- Live axle for a pair of track wheels on a tracked robot; it turns with both wheels in a fixed hub.
- All places are measured from the axle's middle, the same on both sides.
- Bearings: 6002 (15 × 32 × 9 mm), from 29 to 38 mm, tight on the axle. Their inner rings are 20.4 mm across at the shoulder. The hub's bore between them is 28 mm.
- Wheel sleeves: steel, bore 15 mm, from 38 to 61 mm; they slide on by hand.
- Washers: bore 15 mm, from 61 to 64 mm.
- Lock nuts: M14 × 1.5, 14 mm high. Each clamps washer, sleeve and inner ring in one stack.
- Worst load: 2.2 kN on each wheel, 54 mm from the middle, from track tension.
- Mud and washing water.
- 960 a year.

Each nut needs something solid to pull against, so the middle is a 20 mm collar, 58 mm long. It stops the inner rings and stays inside their 20.4 mm shoulder, clear of the seals.

The wheel load acts 20.5 mm outside the bearing's centre: 2,200 × 20.5 = 45 N m. On 15 mm that is 136 MPa, and it reverses with every turn. The same moment runs on to the foot of the collar, where a sharp corner would start a crack. So both ends of the collar have a 0.3 mm radius at the foot, the most that a 6002 ring's corner clears. In C45 even that radius raises the stress some 2.1 times: 136 × 2.1 = 286 MPa, while turned C45 lasts at about 250 MPa, and could crack there if the worst load came often. So the axle is of 42CrMo4, quenched and tempered to at least 1,000 MPa. This steel feels the notch more, 136 × 2.4 = 326 MPa, but lasts at about 400 MPa. It is turned from bar, zinc plated, and baked after plating against hydrogen cracks.

The bearing seats are 15.01 mm for a tight fit. Beyond them the axle drops to 14.97 mm, so that the sleeves slide on. This step ends at 60 mm, 1 mm short of the sleeve's end, so the nut clamps the sleeve and never the axle's own shoulder. The M14 ends run out to 80 mm, 2 mm past the nuts. Both ends are alike, so it can't be fitted the wrong way round.

CAD program (CadQuery, mm):

```python
"""Axle, of 42CrMo4 quenched and tempered to at least 1,000 MPa."""

import cadquery as cq

SEAT_GRIP = 0.01
HUB_L = 76
AXLE_D = 15
AXLE_COLLAR = 20
AXLE_L = 160
AXLE_THREAD = (14, 1.5)
AXLE_END = 20
B6002 = (15, 20.4, 32, 9)
FOOT_R = 0.3  # at the collar's foot: the most that a 6002 ring's corner clears

edge = 0.5
collar_l = HUB_L - 2 * B6002[3]

collar = cq.Workplane("XY").cylinder(collar_l, AXLE_COLLAR / 2).edges("%CIRCLE").chamfer(edge)

axle = (
    cq.Workplane("XY")
    .cylinder(AXLE_L, AXLE_THREAD[0] / 2)
    .edges("%CIRCLE")
    .chamfer(edge)
    .union(cq.Workplane("XY").cylinder(AXLE_L - 2 * AXLE_END, (AXLE_D - 0.03) / 2))
    .union(cq.Workplane("XY").cylinder(HUB_L, (AXLE_D + SEAT_GRIP) / 2))
    .union(collar)
)

axle = (
    axle.edges("%CIRCLE")
    .filter(lambda e: abs(abs(e.Center().z) - collar_l / 2) < 0.01 and e.radius() < AXLE_D / 2 + SEAT_GRIP)
    .fillet(FOOT_R)
)

result = axle
```
